- Turns the rotation of a small lead screw into the 18 mm cross travel of a microplate carrier.
- Lead screw: stainless, M5 x 0.8, horizontal, its axis 6 mm above the carrier's seat. Until its motor is tightened, it can shift 0.1 mm each way with the motor.
- Two M3 x 22 screws, 10 mm to each side of that axis, pass down through the nut and 7 mm of carrier into a guide carriage, whose threads are 3.5 mm deep.
- The nut must be able to settle onto the lead screw before it is tightened.
- Greatest thrust: 40 N, along the lead screw.
- Room: 16 mm to the right of the axis, where a locking arm swings. Along the screw, the seat is 14 mm long.
- Under a hood, 10 to 40 °C.
- Yearly need: 1,000.

With 40 N of thrust a plain threaded block is enough. Free-cutting brass runs well on a stainless screw, and a piece sawn from bar needs only three holes and a thread.

The block is 28 x 10 x 12 mm. Its height follows from the screws: 12 mm of nut and 7 mm of carrier leave 3 mm of an M3 x 22 in the guide carriage, just short of the thread's 3.5 mm depth. It also puts the M5 thread at mid-height, 6 mm above the seat.

Ten millimetres of thread hold 12.5 turns. Each has about 6.2 mm² of flank, so the pressure is 40 / (12.5 x 6.2) = 0.5 MPa, which is low for brass.

The screw holes are 3.4 mm, so the nut can shift 0.2 mm each way on its seat and find the lead screw sideways before it is clamped. It cannot shift in height, which the seat sets: there the lead screw must come to the nut, so their heights must agree within the motor's 0.1 mm, and the motor is tightened after the nut. At 28 mm wide it keeps 2 mm from the locking arm.

The part in FreeCAD (millimetres):

```python
"""Cross nut. About its thread, which lies along y."""

import FreeCAD as App
import Part
from FreeCAD import Vector

Y = Vector(0, 1, 0)
Z = Vector(0, 0, 1)


def drill(shape, points, along, *steps):
    """Holes at the points, in steps of (diameter, depth)."""
    for d, depth in steps:
        for p in points:
            shape = shape.cut(Part.makeCylinder(d / 2, depth, Vector(*p), along))
    return shape


nut = Part.makeBox(28, 10, 12, Vector(-14, -5, -6))
nut = drill(nut, [(0, -5, 0)], Y, (5, 10))
nut = drill(nut, [(x, 0, 6) for x in (-10, 10)], -Z, (3.4, 12))

result = nut
Part.show(result)
```
